- One of two side plates that join a drone's arm to its hinge. Datum: the pivot, x outward along the arm, y up.
- Pivot journal: 5.97 mm, loaded with 250 N.
- Two tube clamps, 37 mm high and 5.5 mm thick, at x = 12.5 and 35.5, with M2.5 bolts at y = ±15.
- A 6 mm spacer with an M2.5 thread at (0, 11) ties the pair. It also stops the rising arm at 2° up, where it meets the body; thrust then loads each plate with 250 N there.
- Latch: a 7 mm round knob beside the body, centred 20 mm inboard and 3.5 mm up. It slides level, 12 mm inboard or 3 mm outboard, and is sprung outboard.
- Locked, the arm points 2° up. The knob must then stop it dropping, against 220 N, without play. The rising arm must push the knob aside by itself.
- The arm folds down by 92°. The body's plates lie 24 mm above and 18 mm below the pivot, and end 13 and 19 mm inboard.
- 2,000 a year.

Everything happens in one plane, so the cheek is a flat profile milled from 2 mm aluminium 6061-T6, then tumbled and anodised.

The tail carries a tooth that slips under the knob. Its top slopes by 5° to the knob's path, so the spring draws the knob up the wedge and takes out the play; the notch leaves 3 mm for play and wear. The wedge holds by friction, for which a coefficient of tan 5° = 0.09 is enough. The tooth's tip has a radius of only 0.3 mm, so the knob can't come to rest on it.

Below the tip, the edge curves back to the underside. As the arm rises, this curve pushes the knob inboard until it snaps over the tooth.

The body is 36.5 mm high and ends at x = 39, just past the outer clamp. A window of 16 x 24 mm between the clamps and another in the tail save weight. The spacer's hole is countersunk.

CAD program (CadQuery, mm):

```python
"""Right cheek."""

from math import cos, radians, sin, tan
import cadquery as cq

ARM_RISE = 2  # locked and unloaded
SIDES = (-1, 1)
M25_CLEAR = 2.7
SUNK_HEAD = (5.6, 1.55, 1.5)
PIVOT_D = 6
MILL_R = 1.6
CHEEK_T, CHEEK_H, CHEEK_END_X, CHEEK_CORNER_R = 2, 36.5, 39, 2
TAIL_TOP_X, TOOTH_ROOT_X, TOOTH_TIP_X, TOOTH_TAPER = -11, -13.5, -23, 5
TOOTH_TIP_R = 0.3  # too sharp for a knob to perch on
CAM_MID, CAM_END_X = (-18, -11.5), -6
CHEEK_WINDOW = (16, 24)
TAIL_WINDOW = ((-5.5, -11), (-5.5, 10.5), (-9, 10.5), (-12.5, -6), (-10, -11))
ROOT_CLAMP_X = (12.5, 35.5)
STOP_Y = 11
LATCH_X = -20
LATCH_Y = 3.5
KNOB_D = 7
CLAMP_BOLT_Y = 15


def turned(point, degrees):
    """A point of a sketch, turned about the origin."""
    (x, y), a = point, radians(degrees)
    return x * cos(a) - y * sin(a), x * sin(a) + y * cos(a)


def tooth_point(x):
    """A point on the cheek's tooth, which wedges under the latch knob."""
    slope = radians(TOOTH_TAPER)
    return turned((x, LATCH_Y - KNOB_D / 2 / cos(slope) + (x - LATCH_X) * tan(slope)), -ARM_RISE)


half = CHEEK_H / 2
root, tip = tooth_point(TOOTH_ROOT_X), tooth_point(TOOTH_TIP_X)

cheek = (
    cq.Workplane("XY")
    .moveTo(CAM_END_X, -half)
    .lineTo(CHEEK_END_X, -half)
    .lineTo(CHEEK_END_X, half)
    .lineTo(TAIL_TOP_X, half)
    .lineTo(*root)
    .lineTo(*tip)
    .threePointArc(CAM_MID, (CAM_END_X, -half))  # pushes the latch back as the arm rises
    .close()
    .extrude(CHEEK_T)
)
cheek = cheek.edges("|Z and (>X or >Y)").fillet(CHEEK_CORNER_R)
for corner, radius in ((root, MILL_R), (tip, TOOTH_TIP_R)):
    nearest = cq.selectors.NearestToPointSelector((*corner, CHEEK_T / 2))
    cheek = cheek.edges("|Z").edges(nearest).fillet(radius)

tail_window = cq.Workplane("XY").polyline(TAIL_WINDOW).close().extrude(CHEEK_T).edges("|Z").fillet(MILL_R)
cheek_window = (
    cq.Workplane("XY")
    .center(sum(ROOT_CLAMP_X) / 2, 0)
    .rect(*CHEEK_WINDOW)
    .extrude(CHEEK_T)
    .edges("|Z")
    .fillet(MILL_R)
)

result = (
    cheek.cut(tail_window)
    .cut(cheek_window)
    .faces(">Z")
    .workplane(origin=(0, 0, CHEEK_T))
    .pushPoints([(x, s * CLAMP_BOLT_Y) for x in ROOT_CLAMP_X for s in SIDES])
    .hole(M25_CLEAR)
    .faces(">Z")
    .workplane(origin=(0, 0, CHEEK_T))
    .hole(PIVOT_D)
    .faces(">Z")
    .workplane(origin=(0, STOP_Y, CHEEK_T))
    .cskHole(M25_CLEAR, SUNK_HEAD[0], 90)
)
```
